Cover for the encoder at the back of a servo motor; it also holds the feedback receptacle. Distances run rearward from its joint face and upward from the shaft's axis.

- Motor side: spigot 73.9 across, 6 long, with a 1.5 mm O-ring. Four M4 x 12 screws on radius 45, at 45° to the vertical, into threads 7.2 deep.
- Encoder: within 70 across to 9 behind the joint, then within 60; ends 31 behind it. Its plug points up and ends 26.5 above the axis.
- Receptacle: upright, axis 22 behind the joint; flange 38.1 square on a 0.8 mm gasket, four M3 at 29.4 pitch; barrel 28.6 across; barrel and solder cups reach 13.5 below the flange.
- Seven wires between plug and cups need a room 25 across and 25 high for their coiled slack.
- Room: 55 behind the joint, 75 above the axis.
- Must withstand immersion. No working load.
- 8,000 a year.

A closed cup with a tower on it is a die casting: A380, parted at the joint face, with one slide for the tower's bore.

The receptacle's flange ends 41 mm behind the joint, so the cup is 41 long, with a 3 mm crown beyond. Its wall is nominally 3 mm, and the inside floor lies 38 deep, 7 clear of the encoder.

Plug, coiled slack and solder cups stack up to 26.5 + 25 + 13.5 = 65 mm above the axis. The tower's seat is at 66. Its room is 32 mm square, with a 7 mm boss in each corner for the receptacle's threads, and the coil fits between them.

The joint bore is 74 mm, 7 deep, with a 0.8 chamfer that leads the O-ring in. Four ears seat the screws 6 mm from the joint, which leaves 6 mm of an M4 x 12 in the thread. Both sides and the underside carry fins. Joint, bore and receptacle seat are milled.

CAD program (FreeCAD, mm):

```python
"""Encoder cover. z = 0 is its joint with the bracket, +y its top."""

import math
import FreeCAD as App
import Part
from FreeCAD import Vector

FRAME = 130  # across the flats of flange, housing and rear bracket
DRAFT, CORE_DRAFT = 1, 3  # degrees, on the outside of die castings and in their pockets
CAST_FILLET = 0.6
STOCK = 0.5  # left on cast faces that are machined
LEAD_IN = 0.8  # chamfer of spigots and large bores
PITCH = {2.5: 0.45, 3: 0.5, 4: 0.7, 6: 1, 8: 1.25}  # ISO metric coarse
CLEAR = {2.5: 2.9, 3: 3.4, 4: 4.5, 6: 6.6, 8: 9}  # ISO 273 medium
DRILL_POINT = 140
FLANGE_THICK = 13
HOUSING_L = 75
HOUSING_X = -FLANGE_THICK - HOUSING_L  # its rear face
BRACKET_T = 4
COVER_SPIGOT_D = 74
COVER_SPIGOT_L = 6
COVER_X = HOUSING_X - BRACKET_T
COVER_D, COVER_L, COVER_WALL, COVER_EDGE_R = 79, 41, 3, 1.5
CROWN_H, CROWN_FOOT_R, CROWN_TOP_R = 3, 34, 20
COLLAR_D, COLLAR_L = 88, 10.5
COVER_SCREW_R, EAR_R, EAR_SEAT, EAR_BORE = 45, 5.8, 6, 7.6
FIN_L, FIN_END_R, FIN_CORNER_R = 40.8, 1, 4
FINS = ((0, 45.5, 3.8), (9, 45, 3.8), (17.5, 42, 3.8), (25, 38.5, 4.6))  # offset, reach and root thickness, on both sides
TOWER_W, TOWER_TOP = 39.5, 66
TOWER_ROOM, TOWER_ROOM_AHEAD, TOWER_BOSS_D, TOWER_RELIEF, TOWER_THREAD = 32, 0.5, 7, 2.5, 6
FEEDBACK_X, FEEDBACK = -114, (38.1, 29.4, 31.8, 27, 28.6, 1.6, 2.4)  # MS3102A20-29P, 1 1/4-18 UNEF


def polar(r, angle):
    return r * math.cos(math.radians(angle)), r * math.sin(math.radians(angle))


def square(pitch):
    return [(sx * pitch / 2, sy * pitch / 2) for sx, sy in ((1, 1), (-1, 1), (-1, -1), (1, -1))]


def lean(height, angle=DRAFT):
    return height * math.tan(math.radians(angle))


def polygon(points):
    return Part.Face(Part.makePolygon(points + points[:1]))


def half_section(points):
    """A section of (radius, z) points, to revolve about z."""
    return polygon([Vector(r, 0, z) for r, z in points])


def outline(arcs, z, inset=0):
    """A smooth closed wire at z, counterclockwise along arcs (x, y, radius) and their common tangents.

    Hollow arcs have a negative radius."""
    normals = []  # direction of the outward normal where each arc ends
    for (x1, y1, r1), (x2, y2, r2) in zip(arcs, arcs[1:] + arcs[:1]):
        dx, dy = x2 - x1, y2 - y1
        normals.append(math.atan2(dy, dx) - math.acos(round((r1 - r2) / math.hypot(dx, dy), 9)))

    def point(arc, angle):
        x, y, r = arc
        return Vector(x + (r - inset) * math.cos(angle), y + (r - inset) * math.sin(angle), z)

    edges = []
    for i, arc in enumerate(arcs):
        start, end = normals[i - 1], normals[i]
        sweep = (end - start) % (2 * math.pi)
        if arc[2] < 0:
            sweep -= 2 * math.pi
        edges.append(Part.Arc(point(arc, start), point(arc, start + sweep / 2), point(arc, end)).toShape())
        here, there = point(arc, end), point(arcs[(i + 1) % len(arcs)], end)
        if here.distanceToPoint(there) > 1e-4:
            edges.append(Part.LineSegment(here, there).toShape())
    return Part.Wire(edges)


def tapered(arcs, z1, z2, angle):
    """A solid from the outline at z1 to z2, where it is smaller by the draft."""
    return Part.makeLoft([outline(arcs, z1), outline(arcs, z2, lean(abs(z2 - z1), angle))], True, True)


def drill_depth(d, thread):
    """Full depth of the core hole under a thread."""
    return thread + 2 * PITCH[d]


def core_hole(d):
    return round(d - PITCH[d] + 0.001, 1) if d != 2.5 else d - PITCH[d]


def point_length(d):
    return d / 2 / math.tan(math.radians(DRILL_POINT / 2))


def tapped(d, thread):
    """A blind tapped hole from z = 0 down, with the drill's point."""
    core, depth = core_hole(d), drill_depth(d, thread)
    return half_section([(0, 0), (d / 2, 0), (d / 2, -thread), (core / 2, -thread), (core / 2, -depth), (0, -depth - point_length(core))]).revolve(Vector(), Vector(0, 0, 1), 360)


COVER_SCREWS = [polar(COVER_SCREW_R, 45 + 90 * k) for k in range(4)]
TOWER_AT = FEEDBACK_X - COVER_X
TOWER_SCREWS = square(FEEDBACK[1])
COVER_BORE_L = COVER_SPIGOT_L + 1
TOWER_PLANE = App.Placement(Vector(0, TOWER_TOP, TOWER_AT), App.Rotation(Vector(0, 0, 1), Vector(1, 0, 0), Vector(0, 1, 0), "ZXY"))


def cover_fin(reach, thick):
    """A fin that stands out along +x, with a round rear corner; its root lies inside the cover."""
    root, length = COVER_D / 4, FIN_L + STOCK
    side = polygon([Vector(x, -thick, z) for x, z in ((root, STOCK), (root, -FIN_L), (reach - lean(length), -FIN_L), (reach, STOCK))])
    side = side.extrude(Vector(0, 2 * thick, 0))
    corner = [e for e in side.Edges if e.CenterOfMass.z < 0.1 - FIN_L and e.CenterOfMass.x > reach - 1]
    side = side.makeFillet(FIN_CORNER_R, corner)
    section = polygon([Vector(0, y, z) for y, z in ((-thick / 2, STOCK), (lean(length) - thick / 2, -FIN_L), (thick / 2 - lean(length), -FIN_L), (thick / 2, STOCK))])
    fin = side.common(section.extrude(Vector(FRAME, 0, 0))).removeSplitter()
    ends = [e for e in fin.Edges if e.CenterOfMass.x > root + 1 and e.CenterOfMass.z < 0 and abs(e.CenterOfMass.y) > 0.5]
    return fin.makeFillet(FIN_END_R, ends)


def cover_room():
    """What the fixed core forms."""
    r, floor = COVER_SPIGOT_D / 2 - STOCK, COVER_WALL - COVER_L
    foot = r - lean(STOCK - floor, 1.5 * DRAFT)
    room = half_section([(0, STOCK), (r, STOCK), (foot, floor + 1), (foot - 1, floor), (CROWN_FOOT_R - 1, floor), (CROWN_TOP_R, floor - CROWN_H), (0, floor - CROWN_H)]).revolve(Vector(), Vector(0, 0, 1), 360)
    # thins the tower's front wall
    corner, inner = 1.5, COVER_SPIGOT_D / 2 + COVER_WALL
    x, top = TOWER_W / 2 - COVER_WALL - corner, FRAME / 2 - COVER_WALL - corner
    low = math.sqrt((inner + corner) ** 2 - x ** 2)
    relief = tapered([(0, 0, -inner), (x, low, corner), (x, top, corner), (-x, top, corner), (-x, low, corner)], STOCK, -TOWER_RELIEF, 2 * CORE_DRAFT)
    relief = relief.makeFillet(CAST_FILLET, [e for e in relief.Edges if abs(e.CenterOfMass.z + TOWER_RELIEF) < 0.1])
    return room.fuse(relief)


def tower_mouth():
    """The room in the tower, between the bosses for the receptacle's screws."""
    corner = 2
    reach = TOWER_BOSS_D / 2 + corner
    arcs = []
    for x, y in TOWER_SCREWS:
        sx, sy = math.copysign(1, x), math.copysign(1, y)
        side_x = TOWER_ROOM_AHEAD + sx * (TOWER_ROOM / 2 - corner)
        end_y = sy * (TOWER_ROOM / 2 - corner)
        side = (side_x, y - sy * math.sqrt(reach ** 2 - (x - side_x) ** 2), corner)
        end = (x - sx * math.sqrt(reach ** 2 - (y - end_y) ** 2), end_y, corner)
        boss = (x, y, -TOWER_BOSS_D / 2)
        arcs += [side, boss, end] if sx * sy > 0 else [end, boss, side]
    return arcs


def tower_core():
    """What the slide forms: the way from the receptacle down to the encoder."""
    core = tapered(tower_mouth(), 2, 2 + COVER_D / 3 - TOWER_TOP, 1.5 * DRAFT)
    return core.transformed(TOWER_PLANE.toMatrix())


def cover_blank():
    """The outside of the die casting with its stock; the die parts at the joint with the bracket."""
    raw_top = TOWER_TOP + STOCK + lean(COVER_L)
    corner = 2.5
    foot_x, top_x = TOWER_W / 2 + corner, TOWER_W / 2 - corner
    foot_y = math.sqrt((COVER_D / 2 + corner) ** 2 - foot_x ** 2)
    keyhole = [
        (0, 0, COVER_D / 2),
        (foot_x, foot_y, -corner),
        (top_x, raw_top - corner, corner),
        (-top_x, raw_top - corner, corner),
        (-foot_x, foot_y, -corner),
    ]
    blank = tapered(keyhole, STOCK, -COVER_L, DRAFT)
    rear = min(blank.Faces, key=lambda f: f.CenterOfMass.z)
    blank = blank.makeFillet(COVER_EDGE_R, rear.Edges)
    crown = Part.makeCone(CROWN_TOP_R, CROWN_FOOT_R, CROWN_H, Vector(0, 0, -COVER_L - CROWN_H))
    blank = blank.fuse(crown).removeSplitter()

    neck = 1  # radius between collar and ears
    neck_r = COLLAR_D / 2 + neck
    turn = math.degrees(math.acos((neck_r ** 2 + COVER_SCREW_R ** 2 - (EAR_R + neck) ** 2) / (2 * neck_r * COVER_SCREW_R)))
    collar = []
    for k, (x, y) in enumerate(COVER_SCREWS):
        angle = 45 + 90 * k
        collar += [(0, 0, COLLAR_D / 2), (*polar(neck_r, angle - turn), -neck), (x, y, EAR_R), (*polar(neck_r, angle + turn), -neck)]
    blank = blank.fuse(tapered(collar, STOCK, -COLLAR_L, 1.5 * DRAFT)).removeSplitter()

    for offset, reach, thick in FINS:
        fin = cover_fin(reach, thick)
        fins = [
            fin.translated(Vector(0, y, 0)).rotated(Vector(), Vector(0, 0, 1), angle)
            for angle in (180, 270, 360)
            for y in sorted({offset, -offset})
        ]
        blank = blank.multiFuse(fins).removeSplitter()

    seat = COLLAR_L - EAR_SEAT
    bores = [Part.makeCone(EAR_BORE / 2 + lean(seat, CORE_DRAFT), EAR_BORE / 2, seat, Vector(x, y, -COLLAR_L)) for x, y in COVER_SCREWS]
    blank = blank.cut(bores).removeSplitter()
    lengthwise = [e for e in blank.Edges if abs(e.Vertexes[0].Z - e.Vertexes[-1].Z) > FIN_L / 2 and e.CenterOfMass.y < COVER_D / 2 - COLLAR_L]
    return blank.makeFillet(CAST_FILLET, [e for e in lengthwise if math.hypot(e.CenterOfMass.x, e.CenterOfMass.y) < COVER_D / 2])  # the fins' roots


r = COVER_SPIGOT_D / 2
room, way, hole = cover_room(), tower_core(), tapped(3, TOWER_THREAD)
cover = cover_blank().cut([room, way])
cover = cover.common(Part.makeBox(FRAME, FRAME + TOWER_TOP, FRAME, Vector(-FRAME / 2, -FRAME, -FRAME)))
spigot_bore = half_section([(0, 0), (r + LEAD_IN, 0), (r, -LEAD_IN), (r, -COVER_BORE_L), (0, -COVER_BORE_L)]).revolve(Vector(), Vector(0, 0, 1), 360)
cover = cover.cut(spigot_bore)
holes = [Part.makeCylinder(CLEAR[4] / 2, COLLAR_L, Vector(x, y, -COLLAR_L)) for x, y in COVER_SCREWS]
holes += [hole.translated(Vector(x, y, 0)).transformed(TOWER_PLANE.toMatrix()) for x, y in TOWER_SCREWS]
cover = cover.cut(holes).removeSplitter()

result = cover
Part.show(result)
```
